- Stiffens one side wall of a mower's body and carries two pivots of the cutting deck's lift.
- Datum: x rearward, z above ground, depth inward from the wall's inner face. The wall is 3 mm thick.
- Pivot pins of 12 mm pass through wall and rail at x −308 and −12, z 296.
- The lift cranks turn on these pins just inboard; their bushes begin at depth 30 mm.
- At the front the rail rests on a cross member's floor, top face z 276, which ends at x −336.
- At the rear it meets the edge of a motor plate at x 92.
- An actuator is anchored to the rail, with its pin at x −106, z 342, and pushes with up to 1,500 N along x.
- Powered machine, outdoors, wet.
- 800 a year.

The cranks hang inboard of the pins' supports and the actuator pushes above the rail, so the rail is twisted as well as bent. An open section would be weak in twist. I fold a channel from 3 mm S235 that closes to a box against the wall.

- **Height 40 mm:** the underside rests at z 276 and the pivots at 296 fall on mid-height.
- **Depth 29.5 mm:** this leaves 0.5 mm to the bushes and supports each pin close beside its crank. The wall gives the pin its second support.
- **Length 450 mm:** from x −358, with 22 mm on the cross member's floor, back to the motor plate.
- **Pin holes 12.5 mm:** cut in the flat with the outline.

A 20 mm tab on each flange enters the wall at x −82 and places the rail lengthways and in height for welding. Laser and two folds need no special tool.

CAD program (OpenSCAD, mm):

```openscad
// Side rail. A channel that closes to a box against the side plate. Its web's back lies on y = 0, at depth 29.5, and it opens to +y, toward the plate. z = 0 is the pivots' height, 296 above ground.

$fn = 96;

PLATE = 3;
BODY_Y = 270;  // outer face of a side plate
INSIDE_Y = BODY_Y - PLATE;
TAB = 20;
RAIL_X = [-358, 92];
RAIL_Y = 237.5;
RAIL_H = 40;
RAIL_TAB_X = -82;
PIVOT_X = [-308, -12];
PIN_HOLE = 12.5;

depth = INSIDE_Y - RAIL_Y;
eps = 0.01;

// A rectangle from x = 0, centred on y = 0, with its two corners at x = 0 rounded.
module rounded(length, height, radius) {
    hull() {
        for (a = [-1, 1])
            translate([radius, a * (height / 2 - radius)])
                circle(radius);
        translate([radius, -height / 2])
            square([length - radius, height]);
    }
}

// The section of a folded sheet, with an inner bend radius of t.
module folded(length, height, t) {
    difference() {
        rounded(length, height, 2 * t);
        translate([t, 0])
            rounded(length - t + eps, height - 2 * t, t);
    }
}

difference() {
    union() {
        translate([RAIL_X[0], 0, 0])
            rotate([90, 0, 90])
                linear_extrude(RAIL_X[1] - RAIL_X[0])
                    folded(depth, RAIL_H, PLATE);

        // Tabs, rooted in the flanges
        for (a = [-1, 1])
            translate([RAIL_TAB_X, depth, a * (RAIL_H - PLATE) / 2])
                cube([TAB, 2 * PLATE, PLATE], center = true);
    }

    for (x = PIVOT_X)
        translate([x, -eps, 0])
            rotate([-90, 0, 0])
                cylinder(d = PIN_HOLE, h = PLATE + 2 * eps);
}
```
